This piece ties together the upper ends of a small robot's frame. Datum: its underside, midway between the guide rods; x runs across, +y forward.

- Two 20 mm rods at x = ±87.5 end 14 mm above the datum. Each has an M8 thread in its end.
- Sheet channels close both sides. Their inner faces stand at x = ±134.5, and their legs, 37 mm apart inside, reach in to x = ±122. Each takes two M6 screws at y = 0, 8 and 21 mm up.
- An air cylinder 30 mm across stands on the centre and must slide up through this level by 110 mm. Its fittings stick out 54 mm to the rear, and a switch 21 mm to the side, both from its axis.
- The frame takes fore-and-aft shocks of 900 N lower down, which this piece helps to share between rods and channels.
- 300 a year, indoors.

A straight bar would block the cylinder, so the bar bows forward round it. The recess is open to the rear for the fittings, and its front face lies at y = 18, which leaves 3 mm to the cylinder. The bow runs forward to y = 42, so 24 mm of width remains at the middle.

The ends are 36 mm wide to enter the channels with 0.5 mm each side. At 30 mm high they hold a 14 mm rod socket, a 7.5 mm web and an 8.5 mm counterbore for the M8 head, one above the other. The M6 threads enter from the ends, 13 mm deep.

The middle needs no sockets, so a shallow dip takes it down to 21 mm.

I mill it from 6061-T6 plate: at 300 a year a casting would still need both sockets bored. They are bored in one set-up, at the same 175 mm pitch as the sockets at the rods' lower ends, so the rods stay parallel.

CAD program (FreeCAD, mm):

```python
"""Frame top."""

import math

import FreeCAD as App
import Part
from FreeCAD import Vector

FRAME_W = 272
UPRIGHT_T = 1.5
BAR_L, BAR_W = FRAME_W - 2 * UPRIGHT_T, 36
TOP_H = 30
TOP_DIP = 9
TOP_SCREWS = (8, 21)
ROD_D = 20
ROD_X = 87.5
ROD_IN_TOP = 14
ROD_SINK = 8.5
PITCH = {3: 0.5, 4: 0.7, 5: 0.8, 6: 1, 8: 1.25, 10: 1.5, 12: 1, 14: 1.5, 22: 1.5, 30: 1.5, 32: 1.5}
CLEAR = {3: 3.4, 4: 4.5, 5: 5.5, 6: 6.6, 8: 9, 10: 11}
X = Vector(1, 0, 0)
Z = Vector(0, 0, 1)
SIDES = (-1, 1)


def drill(d, depth, way, *points):
    return [Part.makeCylinder(d / 2, depth, Vector(*p), way) for p in points]


def sink(d, outer, way, *points):
    return [Part.makeCone(outer / 2, d / 2, (outer - d) / 2, Vector(*p), way) for p in points]


def seat(d, depth, way, *points):
    """A reamed or bored hole with its lead-in."""
    return drill(d, depth, way, *points) + sink(d, d + 1, way, *points)


def tap(d, depth, way, *points):
    """A blind thread, with three pitches of core hole below it."""
    return (drill(d, depth, way, *points)
            + drill(round(d - PITCH[d], 1), depth + 3 * PITCH[d], way, *points))


def counterbore(d, depth, head_depth, way, *points):
    return (drill(CLEAR[d], depth, way, *points)
            + drill({3: 6, 4: 8, 5: 10, 6: 11, 8: 15}[d], head_depth, way, *points))


def outline(*points):
    """A face through corners (u, v) or rounded corners (u, v, radius)."""
    corners = [Vector(p[0], p[1], 0) for p in points]
    edges, ends = [], []
    for i, p in enumerate(points):
        corner = corners[i]
        if len(p) == 2:
            ends.append((corner, corner))
            continue
        back = (corners[i - 1] - corner).normalize()
        ahead = (corners[(i + 1) % len(corners)] - corner).normalize()
        half = back.getAngle(ahead) / 2
        inward = (back + ahead).normalize()
        start = corner + back * (p[2] / math.tan(half))
        middle = corner + inward * (p[2] / math.sin(half) - p[2])
        end = corner + ahead * (p[2] / math.tan(half))
        ends.append((start, end))
    for i, (start, end) in enumerate(ends):
        if len(points[i]) == 3:
            radius = points[i][2]
            back = (corners[i - 1] - corners[i]).normalize()
            ahead = (corners[(i + 1) % len(corners)] - corners[i]).normalize()
            half = back.getAngle(ahead) / 2
            middle = corners[i] + (back + ahead).normalize() * (radius / math.sin(half) - radius)
            edges.append(Part.Arc(start, middle, end).toShape())
        edges.append(Part.LineSegment(end, ends[(i + 1) % len(ends)][0]).toShape())
    return Part.Face(Part.Wire(edges))


def rod_ends(face, way, depth, height, screws):
    """Sockets and screw holes for the guide rods, and threads for the side channels."""
    holes = []
    for s in SIDES:
        holes += seat(ROD_D, depth, way, (s * ROD_X, 0, face))
        holes += counterbore(8, height, ROD_SINK, -way, (s * ROD_X, 0, height - face))
        holes += tap(6, 13, X * -s, *[(s * BAR_L / 2, 0, z) for z in screws])
    return holes


x, y = BAR_L / 2, BAR_W / 2
# bowed, so that the lift cylinder can rise past it
top = outline((-x, -y, 3), (-38, -y, 12), (-14, 18, 14), (14, 18, 14), (38, -y, 12), (x, -y, 3),
              (x, y, 3), (58, y, 20), (30, 42, 20), (-30, 42, 20), (-58, y, 20), (-x, y, 3)).extrude(Z * TOP_H)
dip = outline((-62, TOP_H), (-36, TOP_H - TOP_DIP, 30), (36, TOP_H - TOP_DIP, 30), (62, TOP_H))
dip = dip.rotated(Vector(0, 0, 0), X, 90).translated(Vector(0, 50, 0)).extrude(Vector(0, -100, 0))
top = top.cut(dip)
top = top.cut(rod_ends(0, Z, ROD_IN_TOP, TOP_H, TOP_SCREWS)).removeSplitter()

result = top
Part.show(result)
```
